The front of a kitchen robot's round head: pressed with 4 N, wiped daily, and swapped whole when the screen breaks. Positions are from its centre, depths from its front.

It sits in a 146.6 mm opening. Four M3 screws from behind, 66 mm out at 55, 125, 225 and 315° anticlockwise from the right, pull it on to bosses at 7.5 mm depth. It carries:

- Touch panel, 120.7 x 75.8 x 4 mm, centred 0.9 mm up, on 0.5 mm sealing tape; picture 108 x 65 mm, centred 1 mm down. Its clamps take 2.2 mm screws 64 mm to each side, 12.9 mm up and 11.1 mm down, at 7.5 mm depth.
- Speaker, 28 mm, 54.5 mm down, behind splash cloth; its holder's 2.2 mm screws sit 19 mm to each side, at 7.5 mm depth.
- Camera, 43 mm up, behind 7 x 0.5 mm glass; 2.2 mm screws 9 mm to each side, at 10.3 mm depth.

500 a year.

Everything but the camera's glass mounts from behind, so no screw stands in the cloth's way. I mould it in black PC-ABS with the gloss from the cavity.

The disc is 146 mm across, 0.3 mm clear all round, and 2 mm thick. A rim behind its edge makes it 4.2 mm deep in the opening. The picture's window has a 0.8 mm bevel, so that a cloth reaches its corners. Low fences centre the panel with 0.4 mm of play on each side while it is taped.

Bosses rise to each screw's depth. Those for the M3 screws are 8 mm thick and take metal inserts, since the face comes off for repairs; the others take tapping screws directly. The camera's glass lies on a 1 mm ledge at the bottom of a shallow dish.

Six slots, 2 mm wide with 1.6 mm between them, let the sound out. They are centred 3 mm above the speaker, so its seal covers much of the top slot.

The part in CadQuery (millimetres):

```python
"""Face carrier. Seen from the front, x runs right and y up from its centre; the front lies at z = 45, and depths run from there toward -z."""

from math import cos, radians, sin, tan
import cadquery as cq

face_u = 45
least_draft = 0.6
pin_draft = 0.5
m3_insert = 4
small_pilot = 1.7
small_boss_d = 5
rib_t = 1.4
face_d = 146
face_t = 2
screen, screen_v, screen_corner, screen_bevel = (108, 65), -1, 1, 0.8
camera_v, camera_hole, dish_d, dish_depth = 43, 7.2, 20, 0.8
grille_v, grille_step, grille_w, grille_slots = -51.5, 3.6, 2, (15, 22, 25, 25, 22, 15)
tape_t = 0.5
face_rim = (1.3, 2.2)
foam_fitted = 1
display, display_border = (120.7, 75.8, 4), 3.5  # the trade size of a 5 inch panel; its narrow border lies toward the speaker
display_v = screen_v - screen[1] / 2 - display_border + display[1] / 2
wall_u = face_u - face_t
display_back = wall_u - tape_t - display[2]
carrier_u = display_back - foam_fitted
display_pad_x = 54
clamp_screws = [(10, -12), (10, 12)]
speaker_v = -54.5
cup_screws = [(-19, 0), (19, 0)]
camera_screws = [(-9, 0), (9, 0)]
camera_block = (8.5, 8.5, 3.5)
camera_barrel = (6.5, 7)
camera_window, camera_aperture, camera_ledge = (7, 0.5), 5, 1
window_u = face_u - dish_depth - camera_window[1]
camera_u = window_u - camera_ledge - foam_fitted - camera_barrel[1]
face_screw_r = 66
face_screw_angles = (55, 125, 225, 315)


def polar(r, angle):
    return r * cos(radians(angle)), r * sin(radians(angle))


def circle_of(r, angles):
    return [polar(r, a) for a in angles]


def moved(spots, dx=0, dy=0):
    return [(x + dx, y + dy) for x, y in spots]


face_screws = circle_of(face_screw_r, face_screw_angles)


def boss(d, start, end, spots=((0, 0),)):
    return cq.Workplane("XY", origin=(0, 0, start)).pushPoints(spots).circle(d / 2).extrude(end - start)


def pad(size, start, end, spots=((0, 0),)):
    return cq.Workplane("XY", origin=(0, 0, start)).pushPoints(spots).rect(*size).extrude(end - start)


def turned(outline):
    """Revolves an outline of (radius, z) about z."""
    return cq.Workplane("XZ").polyline(outline).close().revolve(360, (0, 0, 0), (0, 1, 0))


def post(d, tip, root, spots=((0, 0),), draft=least_draft):
    """A moulded boss or hole: d across at its tip, it grows by its draft toward its root."""
    height = root - tip
    cone = cq.Solid.makeCone(d / 2, d / 2 + height * tan(radians(draft)), height)
    return cq.Workplane("XY", origin=(0, 0, tip)).pushPoints(spots).eachpoint(lambda loc: cone.moved(loc), True)


def cored(d, mouth, floor, spots=((0, 0),)):
    """A moulded hole, d across at its mouth, that narrows by its pin's draft."""
    return post(d, mouth, floor, spots, -pin_draft)


grille = [(grille_v + (k - (len(grille_slots) - 1) / 2) * grille_step, length) for k, length in enumerate(grille_slots)]
clamp_holes = [(side * (display_pad_x + x), display_v + v) for side in (1, -1) for x, v in clamp_screws]

# The black face. Display, speaker and camera are screwed against its wall from behind, so that no glue bears their gaskets' force
fence_x, fence_v = (display[0] + 0.8 + rib_t) / 2, (display[1] + 0.8 + rib_t) / 2
part = boss(face_d, wall_u, face_u)
# The window's edge is bevelled, so that a cloth wipes the screen out to its corners
window = pad(screen, wall_u, face_u, [(0, screen_v)]).edges("|Z").fillet(screen_corner)
part = part.cut(window)
part = part.faces(">Z").edges().filter(lambda e: e.Length() < 2 * face_d).chamfer(screen_bevel)
for v, length in grille:
    part = part.cut(cq.Workplane("XY", origin=(0, v, wall_u)).slot2D(length, grille_w).extrude(face_t))

# On the back: a rim, fences round the display, and bosses
part = (
    part
    .union(turned([(face_d / 2, wall_u), (face_d / 2 - 0.3, wall_u - face_rim[1]), (face_d / 2 - face_rim[0] + 0.05, wall_u - face_rim[1]), (face_d / 2 - face_rim[0], wall_u)]))
    .union(pad((rib_t, 16), wall_u - 3, wall_u, [(side * fence_x, display_v) for side in (-1, 1)]))
    .union(pad((30, rib_t), wall_u - 3, wall_u, [(x, display_v + side * fence_v) for x in (-39, 39) for side in (-1, 1)]))
    .union(boss(camera_block[0] + 1, window_u - camera_ledge, wall_u, [(0, camera_v)]))
)
for d, bore, tip, spots in (
    (small_boss_d - 0.6, small_pilot, camera_u, moved(camera_screws, dy=camera_v)),
    (small_boss_d - 0.6, small_pilot, carrier_u, clamp_holes + moved(cup_screws, dy=speaker_v)),
    (2 * m3_insert, m3_insert, carrier_u, face_screws),
):
    part = part.union(post(d, tip, wall_u, spots)).cut(cored(bore, tip, wall_u, spots))

dish = cq.Solid.makeCone(camera_hole / 2, dish_d / 2, dish_depth, pnt=cq.Vector(0, camera_v, face_u - dish_depth))
part = (
    part
    .cut(cq.Workplane(obj=dish))
    .cut(boss(camera_hole, window_u, face_u, [(0, camera_v)]))
    .cut(boss(camera_aperture, carrier_u, window_u, [(0, camera_v)]))
)

result = part
```
